- Holds a robot's main cable bundle and its welding cable still, on both sides of the turning base joint, so that only the free loop between moves.
- Grips: one soft bundle 27 mm across and one welding cable 13 mm across, side by side and parallel.
- Seat: two spot-faced M5 threads, 53 mm apart, on a line across the cables. Screws M5 x 40 with 1 mm washers; the thread is 9 mm deep and needs at least 6 mm of screw.
- The cables are already laid when the clip is fitted, and have plugs too large to thread through it.
- Load: the tug and twist of the loop, at every turn of the base, for years.
- Oil mist, 5 to 40 °C.
- Two clips per robot, each of two pieces: 3,200 pieces a year if both are alike.

Since the cables can't be threaded through, the clip is a block split across their centres. I make the halves identical, so one mould serves all 3,200 a year. PA6 is tough, and kind to cable jackets.

Across the 53 mm between screws lie 5 mm, the 27 mm bed, a 3 mm web, the 13 mm bed and another 5 mm. Each half is 15.5 mm high, and the floor of the large bed lies 2.5 mm above the outer face. A closed block is 31 mm high, so with the washer 8 mm of the M5 x 40 is left for the thread, which is 9 mm deep.

The beds have just the cables' own 27 and 13 mm. If the halves met at the beds' centres, they wouldn't grip, and the loop could pull and twist the cables in them. So the joint face of each half lies 0.5 mm short of the centres, and the closed block squeezes both cables by 1 mm.

The half is 16 mm wide along the cables. The mouths of the beds flare by 1 mm, so the loop doesn't bend over an edge. Solid plastic between the beds would sink as it cools, so the outer face is hollowed, which leaves sides of about 3 mm and at least 2 mm round each bed, except at the flared mouths, where the large bed's floor thins to 1.6 mm and the web to 1 mm. The outer walls and screw holes have draft.

CAD program (FreeCAD, mm):

```python
"""Trunk clip."""

import math
import FreeCAD as App
import Part
from FreeCAD import Vector

Y, Z = Vector(0, 1, 0), Vector(0, 0, 1)
CLEARANCE = {3: 3.4, 4: 4.5, 5: 5.5, 6: 6.6, 8: 9, 10: 11, 12: 13.5, 16: 17.5, 20: 22}
TRUNK_D = 27
WELD_CABLE_D = 13
BLOCK_EYES = {TRUNK_D: (TRUNK_D, WELD_CABLE_D)}
CLIP_WIDE, CLIP_WALL, CLIP_WEB, CLIP_EDGE = 16, 2.5, 3, 5
CLIP_SQUEEZE = 0.5  # each half's joint face lies so far short of the beds' centres, so that the closed block grips the cables


def clip_eyes(bundle):
    """Place and diameter of each eye, from the clip's first screw."""
    eyes = BLOCK_EYES[bundle]
    return [((CLIP_EDGE + sum(eyes[:k]) + k * CLIP_WEB + d / 2, bundle / 2 + CLIP_WALL), d) for k, d in enumerate(eyes)]


def clip_pitch(bundle):
    (x, _), d = clip_eyes(bundle)[-1]
    return x + d / 2 + CLIP_EDGE


def outline(arcs, z, inset=0):
    """A wire at height z through counterclockwise arcs (x, y, radius, start, end), joined by their tangents."""
    curves = [Part.makeCircle(r - inset, Vector(x, y, z), Z, start, end) for x, y, r, start, end in arcs]
    edges = []
    for curve, after in zip(curves, curves[1:] + curves[:1]):
        edges += [curve, Part.makeLine(curve.Vertexes[-1].Point, after.Vertexes[0].Point)]
    return Part.Wire(edges)


def oblong(x0, x1, y0, y1, radius):
    return [
        (x1 - radius, y1 - radius, radius, 0, 90),
        (x0 + radius, y1 - radius, radius, 90, 180),
        (x0 + radius, y0 + radius, radius, 180, 270),
        (x1 - radius, y0 + radius, radius, 270, 360),
    ]


def drafted(arcs, parting, far, taper):
    """A solid with draft, from its full outline at the parting height to the far height."""
    slope = math.tan(math.radians(taper))
    wires = [outline(arcs, z, abs(z - parting) * slope) for z in sorted((parting, far))]
    return Part.makeLoft(wires, True, True)


def clip_block(bundle):
    high, pitch, boss = bundle / 2 + CLIP_WALL - CLIP_SQUEEZE, clip_pitch(bundle), CLIP_EDGE + 0.5
    half, radius = CLIP_WIDE / 2, 6
    # the slanted sides run from the corners (11, half) to the round ends
    lean = math.atan2(half, -11) - math.acos(boss / math.hypot(11, half))
    y = half - radius
    x = (radius - boss + y * math.sin(lean)) / math.cos(lean)
    a = math.degrees(lean)
    arcs = [
        (pitch, 0, boss, -a, a),
        (pitch - x, y, radius, a, 90),
        (x, y, radius, 90, 180 - a),
        (0, 0, boss, 180 - a, 180 + a),
        (x, -y, radius, 180 + a, 270),
        (pitch - x, -y, radius, 270, 360 - a),
    ]
    return drafted(arcs, high, 0, taper=1)


def clip_grooves(bundle):
    """The bundles' beds, with flared mouths."""
    half, radius = CLIP_WIDE / 2, 4
    lean = math.atan2(1.2, 3)
    bend = half - 2.5 - radius * math.tan(lean / 2)
    grooves = []
    for (x, z), d in clip_eyes(bundle):
        near, far = [
            [
                Vector(x + d / 2 + radius * (1 - math.cos(a)), side * (bend + radius * math.sin(a)), z)
                for a in (0, lean / 2, lean)
            ]
            for side in (-1, 1)
        ]
        mouths = Part.makePolygon([
            far[2],
            Vector(x + d / 2 + 1.2, half + 0.5, z),
            Vector(x, half + 0.5, z),
            Vector(x, -half - 0.5, z),
            Vector(x + d / 2 + 1.2, -half - 0.5, z),
            near[2],
        ])
        profile = Part.Wire([
            Part.makeLine(near[0], far[0]),
            Part.Arc(*far).toShape(),
            *mouths.Edges,
            Part.Arc(*near[::-1]).toShape(),
        ])
        grooves.append(Part.Face(profile).revolve(Vector(x, 0, z), Y, 360))
    return grooves


def make_clip_half(bundle):
    """Two make a split block: the first screw stands on the origin, the bundles run along y."""
    high, pitch, half = bundle / 2 + CLIP_WALL, clip_pitch(bundle), CLIP_WIDE / 2
    hollow = drafted(oblong(CLIP_EDGE + 0.5, pitch - CLIP_EDGE - 0.5, 3 - half, half - 3, 2), 0, high - 7, taper=1)
    for (x, z), d in clip_eyes(bundle):
        hollow = hollow.cut(Part.makeCylinder(d / 2 + 2, CLIP_WIDE, Vector(x, -half, z), Y))
    clip = clip_block(bundle)
    for tool in [*clip_grooves(bundle), hollow]:
        clip = clip.cut(tool)
    for x in (0, pitch):
        clip = clip.cut(Part.makeCone(CLEARANCE[5] / 2 + 0.2, CLEARANCE[5] / 2, high, Vector(x, 0, 0)))
    return clip


result = make_clip_half(TRUNK_D)
Part.show(result)
```
